- Needed: 2,000,000 a year, stacked 50 mm high.
- Closes the magnetic circuit round a twelve-tooth star in a ten-pole servo motor at 250 Hz.
- Datum: shaft axis, x toward the leads.
- Star: tooth ends 3.9 mm wide, 25.81 mm from the axis, to be gripped. Coil flanges between them reach 25.3 mm out.
- Four tubes, 4.5 mm in diameter, run through the motor at (26.5, 16.2) and every quarter turn. The stack must hold them while resin is moulded round everything.
- A thread-cutting M3 screw at (26.2, -15.9) earths the core.
- The resin's outside is a 60 mm square with a recess in each corner, whose sides lie 20 mm from the axes and meet in a 5 mm radius; leave at least 0.8 mm of resin over the steel.

Each tooth's flux splits in two here, so the ring needs at least half of 3.9 mm, 1.95 mm. With 57 mm outside and twelve inner flats 25.4 mm from the axis, it has 2.2 mm at its thinnest, between the teeth. The flats clear the coil flanges by 0.1 mm. Seats 0.4 mm deep take the tooth ends with 0.01 mm of grip.

The tubes sit in forks, open outward. A closed eye with the same 0.83 mm walls would leave only 0.45 mm of resin. The fork's bore is 4.44 mm, 0.06 mm tight, and its mouth is 4.1 mm wide, so a tube can't slip out sideways.

An ear with a 2.65 mm hole takes the earth screw. Three pegs at 27.1 mm radius lock the sheets together.

The sheet is 0.5 mm M400-50A, against eddy currents, from a progressive die that cuts forks, ear and seats in the same strip.

CAD program (FreeCAD, mm):

```python
"""Yoke sheet."""

from math import atan2, degrees, hypot, radians, tan

import FreeCAD as App
import Part
from FreeCAD import Vector

BODY_SCREW_AT = (26.5, 16.2)
SHEET_T = 0.5
PEG_D, PEG_H, PEG_GRIP, PEGS = 1.2, 0.25, 0.02, 3
TEETH = 12
TOOTH_W = 3.9
YOKE_D = 57
YOKE_FLAT = 25.4
TOOTH_SEAT = 0.4
YOKE_PEG_R = 27.1
TIE_SLEEVE_D = 4.5
FORK_W = 6.1
FORK_REACH = 0.8
FORK_GRIP = 0.06
EARTH_SCREW_AT = (26.2, -15.9)
EARTH_EAR_W = 4.8
EARTH_PILOT = 2.65
HALF_PITCH = 180 / TEETH
ORIGIN = Vector(0, 0, 0)
UP = Vector(0, 0, 1)


def slope(angle):
    return tan(radians(angle))


def lamination(sheet, peg_r):
    """One sheet with the half-sheared pegs that interlock the stack. The strip is bought annealed and with its C5 insulating coat."""
    for k in range(PEGS):
        at = App.Rotation(UP, 360 * k / PEGS).multVec(Vector(peg_r, 0, 0))
        sheet = sheet.cut(Part.makeCylinder((PEG_D - PEG_GRIP) / 2, PEG_H, at))
        sheet = sheet.fuse(Part.makeCylinder(PEG_D / 2, PEG_H, at + Vector(0, 0, SHEET_T)))
    return sheet.removeSplitter()


def round_the_axis(points, count):
    return [App.Rotation(UP, 360 * k / count).multVec(Vector(x, y, 0)) for k in range(count) for x, y in points]


def yoke_corners():
    side = [(YOKE_FLAT + TOOTH_SEAT, TOOTH_W / 2), (YOKE_FLAT, TOOTH_W / 2), (YOKE_FLAT, YOKE_FLAT * slope(HALF_PITCH))]
    return round_the_axis([(x, -y) for x, y in side[1::-1]] + side, TEETH)


def tie_fork():
    """Fork on the x axis, open outwards."""
    screw_r = hypot(*BODY_SCREW_AT)
    fork = Part.makeBox(FORK_W, FORK_W, SHEET_T, Vector(screw_r + FORK_REACH - FORK_W, -FORK_W / 2, 0))
    upright = [e for e in fork.Edges if e.BoundBox.ZLength > SHEET_T / 2]
    fork = fork.makeFillet(SHEET_T / 2, upright)
    return fork.cut(Part.makeCylinder((TIE_SLEEVE_D - FORK_GRIP) / 2, SHEET_T, Vector(screw_r, 0, 0)))


def earth_ear():
    """Ear on the x axis, with its root inside the rim."""
    r, w = hypot(*EARTH_SCREW_AT), EARTH_EAR_W / 2
    start, end = Vector(r, -w, 0), Vector(r, w, 0)
    tip = Part.Arc(start, Vector(r + w, 0, 0), end).toShape()
    root = Part.makePolygon([end, Vector(0.9 * r, w, 0), Vector(0.9 * r, -w, 0), start])
    return Part.Face(Part.Wire([tip] + root.Edges)).extrude(Vector(0, 0, SHEET_T))


def yoke_rim():
    """Round, with four forks that grip the tie sleeves and an ear for the earth screw."""
    angle = degrees(atan2(*BODY_SCREW_AT[::-1]))
    ear_angle = degrees(atan2(*EARTH_SCREW_AT[::-1]))
    # The disc's seam lies under the first fork
    disc = Part.makeCylinder(YOKE_D / 2, SHEET_T).rotated(ORIGIN, UP, angle)
    fork = tie_fork()
    forks = [fork.rotated(ORIGIN, UP, angle + 90 * k) for k in range(4)]
    return disc.multiFuse(forks + [earth_ear().rotated(ORIGIN, UP, ear_angle)])


corners = yoke_corners()
bore = Part.Face(Part.makePolygon(corners + corners[:1])).extrude(Vector(0, 0, SHEET_T))
yoke = yoke_rim().cut(bore)
yoke = yoke.cut(Part.makeCylinder(EARTH_PILOT / 2, SHEET_T, Vector(*EARTH_SCREW_AT, 0)))
yoke = yoke.removeSplitter()

result = lamination(yoke, YOKE_PEG_R)
Part.show(result)
```
